Centre section of a hobby servo, 20,000 a year. Millimetres; x, y from its middle, z from the servo's foot.
- Covers close it at z 3 (40×20) and z 24.6; Ø2 screws pass at (±17.4, ±7.4). Splash-tight.
- Motor Ø16.6×16 from below, axis (10, 0), face z 21.8: nose Ø5.6×1, Ø1.2 peg at radius 6.3 and 30°, M1.6 screws at y ±5.6, heads seated at z 24.
- Its Ø3.84 pinion, z 24–26.5, meets a Ø15.4 wheel at (1, 0), z 24.85–25.85, fitted sideways.
- Bushes Ø3.5×2.2: (1, 0) from z 22.6; (10, 0) from z 27.75, inside a turning Ø7.5 hollow.
- Output bearing, bore 6, at (-10, 0), z 26.6–29.1, loaded 270 N sideways; a Ø3.4 coupling turns inside.
- Potentiometer 10×10×5 beneath, top z 23.1, collar Ø4, screw (-2.8, -3.2).
- Board 36.8×17.1, top z 5.7.
- Lead grommet, neck 5.4×2.6 when squeezed, at the -x end on z 3.

Most of the servo is located from this part, so I mould it in one piece in PA6-GF30, opening along z. Walls are 1.2 mm with 0.5 degree of draft, under a 1.5 mm deck.

The awkward spot is the bush directly above the motor pinion. A tower, 6.8 mm at its foot, carries it and stays about 0.4 mm clear of the turning hollow. A window in its side lets the wheel in. Core and cavity close on each other there on faces leaning 3 degrees, so no slide is needed.

The output bearing's inner ring slides on a hollow boss, 6 mm outside and 4.06 inside. With 270 N acting 3.25 mm above the deck, a bare tube of that size would bend at about 52 MPa. A shoulder and low ribs round its foot bring that down.

Pads under the deck take the motor's face, and a hole for its peg sets its angle. Ribs clock the potentiometer, and ledges stop the board. Lips locate the top cover, and a groove in the upper face takes a sealing cord.

The part in CadQuery (millimetres):

```python
"""Middle case."""

import cadquery as cq
from math import cos, radians, sin, sqrt, tan

LENGTH = 40.0
WIDTH = 20.0
CORNER_R, WALL, DRAFT = 1.5, 1.2, 0.5
LOWER_SEAM, DECK = 3.0, 24.6                    # the gear deck lies in the upper seam
DECK_T = 1.5
SLOPE = tan(radians(DRAFT))
LEAN = (DECK - LOWER_SEAM) * SLOPE              # the middle case narrows by this a side
SCREW_X, SCREW_Y = 17.4, 7.4
POST_R = 1.9
SCREW_HOLE = 2.1
INSIDE_R = 0.4
LIP_T, LIP_H, LIP_PLAY = 0.8, 0.9, 0.04
GROOVE_W = 0.7
GROOVE_DEPTH = 0.5
GROOVE_INSET = WALL + LIP_PLAY - GROOVE_W / 2
RIB_T, RIB_H = 1.0, 1.5                         # ribs of the lower bearing's boss
MESH_1 = (0.3, 10, 50, 0.4, 0.025, 0.025)
MESH_4 = (0.5, 12, 32, 0.4, 0.035, 0.01)
OUTPUT_X = -10.0
CENTRE_X = OUTPUT_X + MESH_4[0] * (MESH_4[1] + MESH_4[2]) / 2
MOTOR_X = CENTRE_X + MESH_1[0] * (MESH_1[1] + MESH_1[2]) / 2
END_PLAY = 0.05
SLIP = 0.005
LEAD_IN = 0.3
FLARE = LEAD_IN * tan(radians(30))
CENTRE_PIN_Z = 22.6
BUSH_D = 3.5
BUSH_L = 2.2
BUSH_BOSS_D = 5.6
BUSH_PROUD = 0.2
BRIM_Z = 26.2
HAT_H = 5.3
CROWN_T = 1.5
PINION_2_Z = BRIM_Z + HAT_H - CROWN_T
TOWER_BUSH_Z = PINION_2_Z - END_PLAY - BUSH_L
TOWER_D, TOWER_BORE, WINDOW_TOP, SHUT_OFF = 6.8, 4.5, 26.7, 3.0
GEAR_ROOM = 0.25
BEARING = (6.0, 10.0, 2.5)                      # MR106
LOWER_BEARING_Z = 26.6
BEARING_SHOULDER_D = 6.8
BOSS_END = LOWER_BEARING_Z + BEARING[2] - 0.1   # top of the deck's boss
OUTPUT_SEAT_D = BEARING[0] - SLIP
MOTOR_D = 16.6
MOTOR_FACE = 21.8
NOSE_D = 5.6
NOSE_H = 1.0
MOTOR_SCREW_R = 5.6
MOTOR_SCREW_SEAT = 24.0
PEG_HOLE = 1.25
PEG_R = 6.3
PEG_ANGLE = 30
PEG_BOSS_D = 3.4
POCKET_PLAY, PARTITION_T, PARTITION_Z = 0.1, 1.0, 13.0
POT_W = 10.0
POT_H = 5.0
POT_Z = DECK - DECK_T - POT_H
POT_EAR = (7.2, -3.2)
POT_EAR_T = 1.2
POT_SCREW_D = 1.7
POT_BOSS_D = 3.6
COUPLING_HOLE = 4.06
BOARD_Z = 4.7
BOARD_T = 1.0
LEDGE_X, LEDGE_T, LEDGE_H = (-12.5, -3.0), 1.0, 0.7
BOARD_TOP = BOARD_Z + BOARD_T
NECK_W = 5.4
NECK_H = 2.6
SCREWS = [(sx * SCREW_X, sy * SCREW_Y) for sx in (-1, 1) for sy in (-1, 1)]
PEG_AT = (PEG_R * cos(radians(PEG_ANGLE)), PEG_R * sin(radians(PEG_ANGLE)))
POT_SCREW_AT = (OUTPUT_X + POT_EAR[0], POT_EAR[1])


def level(z, x=0):
    return cq.Workplane("XY", origin=(x, 0, z))


def tip_d(module, teeth, shift, _thinning=0):
    return module * (teeth + 2 + 2 * shift)


def wheel_of(mesh):
    module, _, teeth, shift, _, thinning = mesh
    return module, teeth, -shift, thinning


def case_outline(inset):
    """The case's plan, set in all round."""
    return (
        cq.Sketch()
        .rect(LENGTH - 2 * inset, WIDTH - 2 * inset)
        .vertices()
        .fillet(max(CORNER_R - inset, 0.3))
        .reset()
    )


def cornered(inset, radius, blend):
    """The case's plan less its four screw corners."""
    return (
        cq.Sketch()
        .rect(LENGTH - 2 * inset, WIDTH - 2 * inset)
        .push([(x + radius * (x / SCREW_X), y + radius * (y / SCREW_Y)) for x, y in SCREWS])
        .rect(4 * radius, 4 * radius, mode="s")
        .reset()
        .vertices("not(>X or <X or >Y or <Y)")
        .fillet(radius)
        .reset()
        .vertices(">X or <X or >Y or <Y")
        .fillet(blend)
        .reset()
    )


def room(inset, radius, z0, z1):
    """The inside of a case part between its screw posts, open at z0 and drafted toward z1."""
    lean = (z1 - z0) * SLOPE
    return (
        level(z0)
        .placeSketch(
            cornered(inset, radius, INSIDE_R + 0.1),
            cornered(inset + lean, radius + lean, INSIDE_R + 0.1).moved(cq.Location((0, 0, z1 - z0))),
        )
        .loft(ruled=True)
        .faces(">Z")
        .edges()
        .fillet(INSIDE_R)
    )


def turned(profile):
    """A body of revolution about z from (radius, z) corners."""
    return cq.Workplane("XZ").polyline(profile).close().revolve(360, (0, 0, 0), (0, 1, 0))


def drafted(d, z0, z1, angle=DRAFT):
    """A round pin that is d across at z0 and narrows toward z1."""
    return turned([(0, z0), (d / 2, z0), (d / 2 - abs(z1 - z0) * tan(radians(angle)), z1), (0, z1)])


def seat(d, mouth, floor):
    """A round seat between two heights, with a lead-in at its mouth."""
    inward = LEAD_IN if floor > mouth else -LEAD_IN
    return turned([(0, mouth), (d / 2 + FLARE, mouth), (d / 2, mouth + inward), (d / 2, floor), (0, floor)])


def spigot(d, root, tip):
    """A round peg between two heights, with a lead-in at its tip."""
    back = LEAD_IN if root > tip else -LEAD_IN
    return turned([(0, root), (d / 2, root), (d / 2, tip + back), (d / 2 - FLARE, tip), (0, tip)])


def side_profile(corners, width):
    """A side view (x, z), drawn out across the case."""
    return cq.Workplane("XZ").polyline(corners).close().extrude(width / 2, both=True)


def seal_groove(z):
    """Groove for a case seal, sunk into the face at z."""
    outer = level(z).placeSketch(case_outline(GROOVE_INSET - GROOVE_W / 2)).extrude(-GROOVE_DEPTH)
    inner = level(z).placeSketch(case_outline(GROOVE_INSET + GROOVE_W / 2)).extrude(-GROOVE_DEPTH)
    return outer.cut(inner)


def tower_window():
    """Opening through deck and tower, in which the first wheel reaches the motor pinion."""
    edge = CENTRE_X + tip_d(*wheel_of(MESH_1)) / 2 + GEAR_ROOM
    foot = MOTOR_FACE - 1
    return (
        drafted(TOWER_D + 2 * (DECK - foot) * tan(radians(SHUT_OFF)), foot, WINDOW_TOP, SHUT_OFF)
        .translate((MOTOR_X, 0, 0))
        .intersect(side_profile([(0, foot), (edge + 0.1, foot), (edge, WINDOW_TOP), (0, WINDOW_TOP)], WIDTH))
    )


def partition_outline(z, inset):
    """Plan of the motor pocket's partition at a height, set in all round."""
    outer_r, inner_r = pocket_r + PARTITION_T + 0.1 - inset, pocket_r + inset
    back, front = -5.5 + inset, -1.5 - inset
    side = (WIDTH - WALL) / 2 - inset
    outer_y, pocket_y = sqrt(outer_r**2 - back**2), sqrt(inner_r**2 - front**2)
    return (
        level(z, MOTOR_X)
        .moveTo(front, side)
        .lineTo(back, side)
        .lineTo(back, outer_y)
        .threePointArc((-outer_r, 0), (back, -outer_y))
        .lineTo(back, -side)
        .lineTo(front, -side)
        .lineTo(front, -pocket_y)
        .threePointArc((-inner_r, 0), (front, pocket_y))
        .close()
        .val()
    )


under = DECK - DECK_T
inner_x, inner_y = LENGTH / 2 - LEAN - WALL, WIDTH / 2 - LEAN - WALL
pocket_r, bore_r = MOTOR_D / 2 + POCKET_PLAY, COUPLING_HOLE / 2

case = level(LOWER_SEAM).placeSketch(case_outline(0)).extrude(DECK - LOWER_SEAM, taper=DRAFT)
case = case.cut(room(WALL, POST_R, LOWER_SEAM, under))

# Curved partition of the motor pocket
partition = cq.Solid.makeLoft(
    [partition_outline(under, 0), partition_outline(PARTITION_Z, (under - PARTITION_Z) * SLOPE)], True
)
case = case.union(cq.Workplane(obj=partition))
# Ledges that the board lies against
case = case.union(
    level(under)
    .pushPoints([(x, side * inner_y) for x in LEDGE_X for side in (-1, 1)])
    .rect(LEDGE_T + 0.3, 2 * LEDGE_H + 0.3)
    .extrude(BOARD_TOP - under, taper=DRAFT)
)
# Ribs that clock the potentiometer, and its screw boss
case = case.union(
    level(under, OUTPUT_X)
    .rarray(1, POT_W + 0.1 + LEDGE_T, 1, 2)
    .rect(POT_W - 3, LEDGE_T)
    .extrude(-2, taper=DRAFT)
)
case = case.union(drafted(POT_BOSS_D, under, POT_Z + POT_EAR_T).translate((*POT_SCREW_AT, 0)))
case = case.cut(drafted(0.85 * POT_SCREW_D, POT_Z + POT_EAR_T, DECK).translate((*POT_SCREW_AT, 0)))
# Pads that the motor's face is drawn against
case = case.union(
    level(under, MOTOR_X)
    .circle(NOSE_D / 2 + 1.6)
    .extrude(MOTOR_FACE - under)
    .pushPoints([(0, 0)])
    .slot2D(2 * MOTOR_SCREW_R + 4.6, 4.6, 90)
    .extrude(MOTOR_FACE - under)
    .pushPoints([(PEG_AT[0] / 2, PEG_AT[1] / 2)])
    .slot2D(PEG_R + PEG_BOSS_D, PEG_BOSS_D, PEG_ANGLE)
    .extrude(MOTOR_FACE - under)
)
case = case.union(level(under, CENTRE_X).circle(BUSH_BOSS_D / 2).extrude(MOTOR_FACE - under))
# Hole for the stator's peg, which clocks the motor and its pins to the board
case = case.cut(seat(PEG_HOLE + 0.05, MOTOR_FACE, under).translate((MOTOR_X + PEG_AT[0], PEG_AT[1], 0)))

# Locating lips for the top case
case = case.union(
    level(DECK)
    .rarray(2 * (inner_x - LIP_PLAY) - LIP_T, 1, 2, 1)
    .rect(LIP_T, 10)
    .extrude(LIP_H, taper=5)
)
case = case.union(
    level(DECK)
    .rarray(25, 2 * (inner_y - LIP_PLAY) - LIP_T, 2, 2)
    .rect(4.6, LIP_T)
    .extrude(LIP_H, taper=5)
)
case = case.cut(seal_groove(DECK))
# Ribs that stiffen the deck under the lower output bearing
rib_l = inner_x + OUTPUT_X - LIP_T / 2
case = case.union(level(DECK, OUTPUT_X).rect(RIB_T, 2 * inner_y - LIP_T).extrude(RIB_H, taper=2))
case = case.union(level(DECK, OUTPUT_X - rib_l / 2).rect(rib_l, RIB_T).extrude(RIB_H, taper=2))
# Boss of the lower output bearing; its shoulder is cut back for the first wheel
case = case.union(
    level(DECK, OUTPUT_X)
    .circle(BEARING_SHOULDER_D / 2 + 0.1)
    .extrude(LOWER_BEARING_Z - DECK)
    .cut(
        level(DECK, OUTPUT_X + BEARING[0] / 2 - 0.4)
        .box(2, WIDTH / 2, LOWER_BEARING_Z - DECK, centered=(False, True, False))
    )
)
case = case.union(spigot(OUTPUT_SEAT_D, DECK, BOSS_END).translate((OUTPUT_X, 0, 0)))
case = case.cut(
    turned([(0, under), (bore_r + 0.05 + FLARE, under), (bore_r + 0.05, under + LEAD_IN), (bore_r, BOSS_END - LEAD_IN),
            (bore_r + FLARE, BOSS_END), (0, BOSS_END)])
    .translate((OUTPUT_X, 0, 0))
)
# Seat of the centre pin's bush
case = case.cut(seat(BUSH_D, DECK, CENTRE_PIN_Z).translate((CENTRE_X, 0, 0)))
# Tower over the motor pinion, which carries the second gear's lower bush
tower_top = TOWER_BUSH_Z + BUSH_L - BUSH_PROUD
case = case.union(drafted(TOWER_D, DECK, tower_top, SHUT_OFF).translate((MOTOR_X, 0, 0)))
case = case.cut(drafted(TOWER_BORE, MOTOR_FACE, WINDOW_TOP, 1).translate((MOTOR_X, 0, 0)))
case = case.cut(seat(NOSE_D + 0.04, MOTOR_FACE, MOTOR_FACE + NOSE_H + 0.2).translate((MOTOR_X, 0, 0)))
case = case.cut(seat(BUSH_D, tower_top, TOWER_BUSH_Z).translate((MOTOR_X, 0, 0)))
case = case.cut(tower_window())
case = (
    case.copyWorkplane(level(DECK, MOTOR_X))
    .pushPoints([(0, side * MOTOR_SCREW_R) for side in (-1, 1)])
    .cboreHole(2 * 0.9, 2 * 1.75, DECK - MOTOR_SCREW_SEAT, DECK - MOTOR_FACE)
)

# Case screws, and the notch of the strain relief
for x, y in SCREWS:
    case = case.cut(drafted(SCREW_HOLE + 2 * LEAN, LOWER_SEAM, DECK).translate((x, y, 0)))
case = case.cut(level(LOWER_SEAM, -LENGTH / 2).box(4 * WALL, NECK_W, NECK_H, centered=(True, True, False)))

result = case
```
